- Locks the moving handle of a hand tool shut for carrying, and frees it with half a turn by a gloved hand.
- Datum: the knob's axis and the housing's front face, z = 0, going backwards; sizes in mm.
- Front plate 0 to 6 and rear plate 16.6 to 18.6, both with 8.00 bores.
- The handle's nose is 2 thick, at 6.2 to 8.2. Shut, it rests on top of an 8 mm circle round the axis. As the handle opens, the nose moves down and passes 1.4 to the left of the axis.
- The front plate has two cone seats, 2 wide, 5.8 above and below the axis, and marks 12.5 to the left and right.
- A return spring presses the nose down with about 20 N.
- The setting must not change in a bag.
- 8,000 a year, outdoors.

A round stem blocks the nose, and a flat on the same stem lets it pass, so turning is the only motion needed. The stem is 7.9 mm in diameter. The flat lies 0.7 mm from the axis, which leaves 0.7 mm beside the passing nose. It is 4 mm long, to cover the 2 mm nose with room at both ends.

With only 20 N to hold, free-cutting steel 11SMnPb30 is enough. The knob is turned from bar, then the flat, the ball's hole and a dot are milled. Bare, this steel rusts outdoors, so the knob is blackened and oiled, and needs fresh oil after wet use.

The head is 16 mm wide and 8 mm high for gloved fingers. Under it, a hole 2.6 mm wide and 5.2 mm deep, 5.8 mm from the axis, takes a 2.5 mm ball and its spring. The ball clicks into one of the two seats half a turn apart. The dot points to the mark for each setting.

A groove 19.0 mm below the head takes a standard DIN 6799 clip behind the rear plate, with 0.4 mm of end play.

The model, in FreeCAD:

```python
"""Lock knob, in its locked setting. Here z = 0 is the underside of the head, 0.4 in front of the housing, and z points forwards."""

import math

import FreeCAD as App
import Part
from FreeCAD import Vector

HOOK_T = 6
SHEET_T = 2
FORK = 6.2
SIDE_PLAY = 0.2
GAP = FORK + 2 * (SHEET_T + SIDE_PLAY)  # between the front and rear plates
COVER_BACK = -GAP - SHEET_T
PIN_D = 8
PIN_END = 1.5
GROOVE_D = 7
GROOVE_W = 0.95
END_PLAY = 0.4  # of the knob between the plates' outer faces
PIN_GRIP = HOOK_T - COVER_BACK + END_PLAY  # from under a head to the clip's groove
KNOB_D, KNOB_RIM, KNOB_H, STEM_PLAY = 16, 6, 8, 0.1
DOT_R, DOT_D = 3, 4
FLAT_AT, FLAT_W = 0.7, 4
FLAT_Z = -END_PLAY - HOOK_T - SIDE_PLAY - SHEET_T / 2
KNOB_HEAD = [(0, KNOB_H, 0), (4.5, KNOB_H, 8), (KNOB_D / 2, KNOB_RIM, 1.5), (KNOB_D / 2, 0.4, 0), (KNOB_D / 2 - 0.4, 0, 0)]
BALL_R = 5.8
BALL_HOLE_D = 2.6
BALL_HOLE_L = 5.2


def turned(corners):
    """A solid of revolution about z from corners (r, z, radius)."""
    points = [Vector(r, 0, z) for r, z, radius in corners]
    edges = []
    start = points[0]
    for i in range(1, len(points)):
        corner, radius = points[i], corners[i][2]
        if radius:
            back = (points[i - 1] - corner).normalize()
            ahead = (points[(i + 1) % len(points)] - corner).normalize()
            half_turn = (math.pi - back.getAngle(ahead)) / 2
            tangent = radius * math.tan(half_turn)
            arc_start = corner + back * tangent
            arc_mid = corner + (back + ahead).normalize() * (radius / math.cos(half_turn) - radius)
            arc_end = corner + ahead * tangent
            edges.append(Part.LineSegment(start, arc_start).toShape())
            edges.append(Part.Arc(arc_start, arc_mid, arc_end).toShape())
            start = arc_end
        else:
            edges.append(Part.LineSegment(start, corner).toShape())
            start = corner
    edges.append(Part.LineSegment(start, points[0]).toShape())
    profile = Part.Face(Part.Wire(edges))
    return profile.revolve(Vector(0, 0, 0), Vector(0, 0, 1), 360)


def grooved_stem(d, grip):
    """Corners from under a head down a stem, with a clip's groove at its end."""
    r, end = d / 2, -grip - GROOVE_W - PIN_END
    return [(r, 0, 0), (r, -grip, 0), (GROOVE_D / 2, -grip, 0), (GROOVE_D / 2, -grip - GROOVE_W, 0), (r, -grip - GROOVE_W, 0), (r, end + 0.5, 0), (r - 0.5, end, 0), (0, end, 0)]


knob = turned(KNOB_HEAD + grooved_stem(PIN_D - STEM_PLAY, PIN_GRIP))

# half a turn brings this flat to the handle's nose
flat = Part.makeBox(PIN_D, PIN_D, FLAT_W, Vector(FLAT_AT, -PIN_D / 2, FLAT_Z - FLAT_W / 2))
ball_hole = Part.makeCylinder(BALL_HOLE_D / 2, BALL_HOLE_L, Vector(0, BALL_R, 0))
dot = Part.makeCone(
    DOT_D / 2,
    0,
    DOT_D / 2 * math.tan(math.radians(30)),
    Vector(DOT_R, 0, KNOB_H),
    Vector(0, 0, -1),
)

result = knob.cut(flat).cut(ball_hole).cut(dot)
Part.show(result)
```
